- A small badge set into the face of a pocket knife, where the seller engraves two initials 3 mm high.
- It sits in a pale plastic cover, 2.2 mm thick at its highest line and crowned to radius 40 across the handle. The badge's centre lies on that line.
- A pocket may be cut for it, up to 1 mm deep and 11 mm along the handle by 9 mm across.
- Its top should be level with the cover's highest line, with no edge that catches cloth.
- It should look finished without the initials too, and match the bright steel ends of the handle.
- Sweat, rubbing in a pocket, engraving by hand or machine.
- 50,000 a year.

Two letters 3 mm high need a field about 5 mm wide. An oval of 9.4 × 7.6 mm gives them that and still leaves room for a border.

Nickel silver is white like the steel beside it, does not rust, and is soft enough to engrave and to coin. The badge is blanked from 0.8 mm sheet. That is stiff enough to stay flat, and leaves 1.4 mm of the cover beneath.

A coining stroke presses in the border, a line 0.25 mm wide and 0.1 mm deep that runs 0.45 mm inside the rim. The field within it measures 8.0 × 6.2 mm. The same stroke rounds the top edge by 0.2 mm.

The top is flat, for the engraver, while the cover is crowned. The long sides therefore stand up to 0.2 mm proud, which is why the edge is rounded by as much. A round of 0.1 mm would take only the upper 0.1 mm of that step, and the upright wall of nearly 0.1 mm below it could still catch cloth. The round of 0.2 mm reaches down to the cover, and 0.25 mm of flat rim remains outside the border.

CAD program (FreeCAD, mm):

```python
"""Shield."""

import FreeCAD as App
import Part
from FreeCAD import Vector
from math import hypot

SHIELD_A = 4.7
SHIELD_B = 3.8
SHIELD_END_R = 3.2
SHIELD_RIM, SHIELD_LINE, SHIELD_COIN = 0.45, 0.25, 0.1
SHIELD_ROUND = 0.2  # reaches down to the crowned cover at the long sides
SHIELD_T = 0.8


def oval(grow=0, z=0):
    """The shield's outline of four arcs."""
    side_r = (SHIELD_A**2 + SHIELD_B**2 - 2 * SHIELD_A * SHIELD_END_R) / (2 * (SHIELD_B - SHIELD_END_R))
    a, b, end_r = SHIELD_A + grow, SHIELD_B + grow, SHIELD_END_R + grow
    # the arcs meet on the line through their centres
    dx, dy = SHIELD_A - SHIELD_END_R, side_r - SHIELD_B
    x = dx + end_r * dx / hypot(dx, dy)
    y = end_r * dy / hypot(dx, dy)
    arcs = [
        Part.Arc(Vector(x, y, z), Vector(0, b, z), Vector(-x, y, z)),
        Part.Arc(Vector(-x, y, z), Vector(-a, 0, z), Vector(-x, -y, z)),
        Part.Arc(Vector(-x, -y, z), Vector(0, -b, z), Vector(x, -y, z)),
        Part.Arc(Vector(x, -y, z), Vector(a, 0, z), Vector(x, y, z)),
    ]
    return Part.Face(Part.Wire([arc.toShape() for arc in arcs]))


shield = oval().extrude(Vector(0, 0, SHIELD_T))
top = max(shield.Faces, key=lambda face: face.CenterOfMass.z)
shield = shield.makeFillet(SHIELD_ROUND, top.Edges)

# coined border
floor = SHIELD_T - SHIELD_COIN
border = oval(-SHIELD_RIM, floor).extrude(Vector(0, 0, SHIELD_COIN)).cut(
    oval(-SHIELD_RIM - SHIELD_LINE, floor).extrude(Vector(0, 0, SHIELD_COIN))
)

result = shield.cut(border)
Part.show(result)
```
